- Needed: a barrier between the mains side of a circuit board and the earthed steel tray below and beside it.
- Datum: x from the centre, y back from the module's front, z up from the tray's inner floor.
- Tray: 110.6 wide inside, sides up to z = 14.
- Board: 106 wide, underside at z = 5, starting at y = 18.5, with a notch from x = -26 to 31, back to y = 33, that clears the mains inlet and the earth lug. Mains parts reach back to y = 78. Live screw heads hang down to z = 2.6.
- Steel posts, 4.2 in diameter, at (±48, 24); three more stand at y = 104 on the output side.
- Earth lug with 9 mm washers at (24, 25), its cable running towards -x. It must touch bare tray.
- 325 V steady, peaks near 580 V; air up to 55 C. Must not feed a flame.
- Must stay put when the board is lifted out.
- 4,000 a year; no tool over 3,000 euros.

With live screw heads only 2.6 mm above earthed steel, air alone is a thin defence. I put solid insulation between them: 0.5 mm flame-retardant polycarbonate film with an adhesive back. A steel-rule die cuts it, which is a cheap tool, and the sides are folded up warm.

The film forms a U 110.2 mm wide, 0.2 mm clear of each tray side. Its sides rise 14 mm, level with the tray's edge, because the board's edge passes only 2.3 mm from the steel.

It runs from y = 18.5, where the board starts, to y = 99. That is 21 mm past the last mains part and stops short of the rear posts, so only the two front posts need holes. These are 5 mm, 0.4 mm clear all round.

A notch from x = -26 to 31, back to y = 33, leaves bare floor for the earth lug and its cable. Corners are rounded to 1 mm.

The part in CadQuery (millimetres):

```python
"""Insulator. Lines the tray's floor and both its sides."""

import cadquery as cq

T = 1
BEND_R = 1
CASE_W = 115
TRAY_SIDE, LAP_GAP = 15, 0.2  # the tray's sides lap inside the cover's and back them
BOARD_FRONT = 18.5
NOTCH_LEFT, NOTCH_RIGHT, NOTCH_REAR = -26, 31, 33  # room for the inlet and the earth stud
POST_X = 48
POST_FRONT = 24
FILM_T, FILM_HOLE, FILM_REAR = 0.5, 5, 99
TRAY_W = CASE_W - 2 * (T + LAP_GAP)
FILM_W, FILM_SIDE = TRAY_W - 2 * (T + LAP_GAP), TRAY_SIDE - T
FRONT_POSTS = [(x, POST_FRONT) for x in (-POST_X, POST_X)]


def channel(width, side, length, sheet=T):
    """A U of bent sheet along Y, open side up, by its outside sizes."""
    inside = (
        cq.Workplane("XY", origin=(0, 0, sheet))
        .box(width - 2 * sheet, length, side, centered=(True, False, False))
        .edges("|Y and <Z")
        .fillet(BEND_R)
    )
    return (
        cq.Workplane("XY")
        .box(width, length, side, centered=(True, False, False))
        .edges("|Y and <Z")
        .fillet(BEND_R + sheet)
        .cut(inside)
    )


notch = cq.Workplane("XY", origin=(NOTCH_LEFT, 0, 0)).box(
    NOTCH_RIGHT - NOTCH_LEFT, NOTCH_REAR, FILM_SIDE, centered=False
)
holes = cq.Workplane("XY").pushPoints(FRONT_POSTS).circle(FILM_HOLE / 2).extrude(FILM_SIDE)

film = (
    channel(FILM_W, FILM_SIDE, FILM_REAR - BOARD_FRONT, FILM_T)
    .translate((0, BOARD_FRONT, 0))
    .cut(notch)
    .edges("|Z")
    .edges(
        cq.selectors.BoxSelector(
            (NOTCH_LEFT - 1, BOARD_FRONT - 1, -1),
            (NOTCH_RIGHT + 1, NOTCH_REAR + 1, FILM_T + 1),
        )
    )
    .fillet(1)
    .cut(holes)
    .edges("|X")
    .edges(">Z")
    .fillet(1)
)

result = film
```
